This housing, 20,000 a year, keeps a pool robot's motor dry at 2.5 m and passes up to 36 W of heat to the water with the barrel no more than 40 K above it. From the shaft's axis and the face that the motor rests on, it takes a motor 80 mm across and 90 long with a 25 x 4.5 mm pilot, two 4.2 mm holes 19 mm either side of the 8 mm shaft and 0.5 N m of peak torque; two 8 x 22 x 7 shaft seals; an M16 cable gland 55 mm above the shaft; and a water duct of 81 mm bore, with screws 49.5 mm either side, 14 mm out. At 91.7 mm the other way, which leaves 1.7 mm behind the motor for a 0.5 mm shim and a wave washer that presses it onto its face, a cap closes it, with a 112 x 2.5 O-ring on a 112 mm spigot centred 13 mm above the shaft and six 3.5 mm screws on a 129 mm circle, and thixotropic potting will be poured round the barrel's lower half.

A round can centred 13 mm above the shaft leaves 29 mm over the motor for cable and wiring. Below it leaves only 2 to 3 mm, a thin layer of potting that carries heat well. Two ribs reach from the wall to within 0.2 to 1 mm of the barrel and keep the potting in the lower half, since a thixotropic one hardly runs through so narrow a gap. I expect a rise of about 28 K, to be tested.

Glass-filled polypropylene stands chlorine and stays stiff. The wall is 2.5 mm and the end 3 mm. As a clamped disc at 0.025 MPa the end sees 0.75 × 0.025 × 56² / 3² = 6.5 MPa.

Two 4 mm pegs take the torque, 0.5 N m / 38 mm = 13 N each. The seals go in from the dry side against a lip, and the motor's pilot stops 0.2 mm short of them, so water pressure can't push them in. The mouth's bore is 116 mm, which squeezes the O-ring from 2.5 to 2 mm. A low ring and two bosses outside locate the duct. Everything draws along the shaft.

The part in build123d (millimetres):

```python
"""Motor can. Z runs along the shaft toward the closed end, and Y up.

The origin is on the shaft's axis, 45.85 mm from the face that the motor rests on and as far from the mouth."""

import math
from functools import cache
from build123d import *

DRAFT = 0.6  # degrees, on bosses, ribs and pockets
BOTH = (-1, 1)
WALL = 3
MOTOR_D, MOTOR_L, PILOT_D, PILOT_L, PEG_R = 80, 90, 25, 4.5, 19
SEAL_D, SEAL_W, SEALS = 22, 7, 2  # two shaft seals 8 x 22 x 7, with grease packed between them
WAVE_H = 1.2
SHIM_T = 0.5
CAN_R, CAN_RISE, CAN_GLAND, CAN_WALL = 56, 13, 55, 2.5  # the can's axis and its gland lie above the shaft
CAN_SCREWS, CAN_SCREW_R, CAN_SPIGOT = 6, CAN_R + 8.5, 3.3
CAN_END = (MOTOR_L + WAVE_H + SHIM_T) / 2
CAN_FACE = CAN_END + WALL
DAM_T = 2.8
DAM_L = 82
SEAL_Z = CAN_END + PILOT_L + 0.2
SEAL_TOP = SEAL_Z + SEALS * SEAL_W
DUCT_SCREW_X, DUCT_EAR = 49.5, CAN_FACE + 11
INTAKE_R = 40.5


def slope(angle):
    return math.tan(math.radians(angle))


def pilot(screw_d):
    """The mouth of the hole for a thread-forming screw."""
    return round(0.8 * screw_d + 0.1, 1)


def turned(*profile, at=Plane.XY):
    """A profile of (radius, height) points, revolved."""
    with BuildPart() as part:
        with BuildSketch(Plane.XZ):
            Polygon(*profile, align=None)
        revolve(axis=Axis.Z)
    return at.location * part.part


def post(origin, way, d, length, draft=DRAFT):
    """A round boss or core pin, d across at its origin; it narrows along its way."""
    at = Plane(origin, z_dir=way)
    return Solid.make_cone(d / 2, d / 2 - length * slope(draft), length, at) if draft else Solid.make_cylinder(d / 2, length, at)


CAN_AXIS = Plane((0, CAN_RISE, 0))


def can_screws():
    return [(CAN_SCREW_R * math.cos(a), CAN_RISE + CAN_SCREW_R * math.sin(a)) for a in (2 * math.pi * k / CAN_SCREWS for k in range(CAN_SCREWS))]


def can_nose():
    """What stands on the can's closed end: the seals' boss, a spigot for the duct, and two screw bosses."""
    z, top = CAN_FACE - 0.3, CAN_FACE + CAN_SPIGOT
    return [
        post((0, 0, z), (0, 0, 1), SEAL_D + 7.4, SEAL_TOP + 2.5 - z),
        turned((INTAKE_R - 2.3, z), (INTAKE_R - 0.1, z), (INTAKE_R - 0.15, top - 0.6), (INTAKE_R - 0.7, top), (INTAKE_R - 2.2, top)),
        *[post((s * DUCT_SCREW_X, 0, z), (0, 0, 1), 7.8, DUCT_EAR - z) for s in BOTH],
    ]


def can_nose_holes():
    """The motor's pilot, the seat of two 8 x 22 x 7 shaft seals, and the pilots of the duct's screws.

    The seals go in from the dry side, and are shut in between a lip and the motor."""
    end, top, pilot_r, seal_r = CAN_END, SEAL_TOP, PILOT_D / 2 + 0.1, SEAL_D / 2
    motor = [(0, end - 1), (pilot_r + 0.5, end - 1), (pilot_r + 0.5, end), (pilot_r, end + 0.5), (pilot_r, SEAL_Z)]
    seal = [(seal_r + 0.5, SEAL_Z), (seal_r + 0.07, SEAL_Z + 0.8), (seal_r - 0.07, top), (7, top), (7.1, top + 3), (0, top + 3)]
    return [turned(*motor, *seal), *[post((s * DUCT_SCREW_X, 0, DUCT_EAR), (0, 0, -1), pilot(3.5), 11) for s in BOTH]]


def can_room():
    """The inside of the can, with the seat of a 112 x 2.5 O-ring."""
    end, r = CAN_END, CAN_R
    return turned((0, -end - 1), (r + 2.5, -end - 1), (r + 2.5, -end), (r + 2, 0.8 - end), (r + 2, 3.6 - end), (r, 3.6 - end), (r - 0.9, end - 1), (r - 1.9, end), (0, end), at=CAN_AXIS)


def can_dams():
    """Two ribs from the wall nearly to the motor's barrel, which keep the potting in the lower half of the can."""
    with BuildPart() as dams:
        with BuildSketch(Plane.XY.offset(CAN_END)):
            with Locations(*[(s * (MOTOR_D / 2 + 10.2), 0) for s in BOTH]):
                Rectangle(20, DAM_T)
        extrude(amount=-DAM_L, taper=0.55)
    return dams.part


@cache
def make_motor_can():
    end, r = CAN_END, CAN_R
    with BuildPart() as can:
        add(turned((0, -end), (r + 5, -end), (r + 4.9, 7 - end), (r + CAN_WALL, 7 - end), (r + CAN_WALL - 0.9, CAN_FACE - 1), (r + CAN_WALL - 1.9, CAN_FACE), (0, CAN_FACE), at=CAN_AXIS))
        add([post((x, y, -end), (0, 0, 1), 8, 12) for x, y in can_screws()])
        with BuildSketch(CAN_AXIS.offset(-end)):
            with PolarLocations(r + 4, CAN_SCREWS):
                Rectangle(5, 2.4)
        extrude(amount=11.5, taper=DRAFT)
        add(can_nose())
        add(can_room() - can_dams(), mode=Mode.SUBTRACT)
        add([post((s * PEG_R, 0, end), (0, 0, -1), 4, 5) for s in BOTH])  # pegs in the motor's face take its torque
        add(can_nose_holes(), mode=Mode.SUBTRACT)
        add(post((0, CAN_GLAND, end - 1), (0, 0, 1), 16.2, 5, 0), mode=Mode.SUBTRACT)  # for an M16 gland
        add([post((x, y, -end), (0, 0, 1), pilot(3.5), 12) for x, y in can_screws()], mode=Mode.SUBTRACT)
    return can.part


result = make_motor_can()
```
